- Joins a link rod to a grapple's jaw; the rod swings on it at every grip.
- Positions along the pin, from the jaw's middle: a lug at 49 to 61 mm, the rod's bush at 61.5 to 86.5, an arm at 87 to 107. All three bores are 35 mm.
- Up to 105 kN from the rod, across the pin.
- A 5 mm keeper plate is bolted to the arm's outer face, with its straight edge 12.5 mm from the pin's axis. It must stop the pin from sliding and turning.
- Grease has to reach the bush, which works in stone dust.
- Fitted and removed from outside the arm.
- 600 a year.

The rod loads the pin between two supports whose middles are 42 mm apart. The lug takes 57.5 kN at 19 mm from the rod's middle, so the moment is 1.09 kN m and the stress about 260 MPa. Quenched and tempered 42CrMo4 yields at 750 MPa. The pin is turned, induction-hardened against wear, and ground to 34.85 mm so that it slides in.

It is 67 mm long, from the lug's inner face to 9 mm past the arm. That tail holds a slot 5 mm deep and 5.4 mm wide. The keeper's edge lies on the slot's flat floor, so one plate stops both sliding and turning.

A grease nipple screws into the inner end. Its drilling leads to a 4 mm outlet 25 mm in, at the middle of the bush. Lead-in chamfers of 1.5 mm help the pin through three bores.

CAD program (FreeCAD, mm):

```python
"""Link pin. Z runs outward from its inner end, which lies 49 mm from the jaw's middle."""

import FreeCAD as App
import Part
from FreeCAD import Vector
from math import radians, tan

NIPPLE_M = 10
NIPPLE_PITCH = 1
NIPPLE_TAP = 8
GREASE_D = 4
GREASE_OVER = 3
ARM_T = 20
ARM_Y = 87
LUG_T = 12
LUG_Y = 49
LINK_PIN_D = 35
END_FLOAT = 0.5
LINK_Y = LUG_Y + LUG_T + END_FLOAT
LINK_T = ARM_Y - END_FLOAT - LINK_Y
PIN_PLAY = 0.15
KEEPER = (26, 50, 5)
KEEPER_BITE = 5
KEEPER_PLAY = 0.2
PIN_OUT = 9
PIN_LEAD = 1.5
LINK_PIN = (LINK_PIN_D, ARM_Y + ARM_T + PIN_OUT - LUG_Y, LINK_Y + LINK_T / 2 - LUG_Y)
X = Vector(1, 0, 0)
Z = Vector(0, 0, 1)


def turned(d, length, edge):
    """A round bar along Z with both ends chamfered."""
    r = d / 2
    points = [
        Vector(0, 0, 0),
        Vector(r - edge, 0, 0),
        Vector(r, 0, edge),
        Vector(r, 0, length - edge),
        Vector(r - edge, 0, length),
        Vector(0, 0, length),
    ]
    profile = Part.Face(Part.makePolygon(points + points[:1]))
    return profile.revolve(Vector(0, 0, 0), Z, 360)


def grease_way(depth, d):
    """A nipple's thread in a pin's end, the drilling behind it and its outlet."""
    r = (NIPPLE_M - NIPPLE_PITCH) / 2
    bottom = depth + GREASE_OVER
    thread = Part.makeCylinder(NIPPLE_M / 2, NIPPLE_TAP)
    drilling = Part.makeCylinder(r, bottom)
    point = Part.makeCone(r, 0, r / tan(radians(59)), Vector(0, 0, bottom))
    outlet = Part.makeCylinder(GREASE_D / 2, d / 2, Vector(0, 0, depth), X)
    return thread.multiFuse([drilling, point, outlet])


def keeper_slot(length):
    return length - PIN_OUT - KEEPER_PLAY, length - PIN_OUT + KEEPER[2] + KEEPER_PLAY


def make_kept_pin(d, length, grease):
    start, end = keeper_slot(length)
    pin = turned(d - PIN_PLAY, length, PIN_LEAD)
    slot = Part.makeBox(d, d, end - start, Vector(d / 2 - KEEPER_BITE, -d / 2, start))
    return pin.cut(slot).cut(grease_way(grease, d)).removeSplitter()


result = make_kept_pin(*LINK_PIN)
Part.show(result)
```
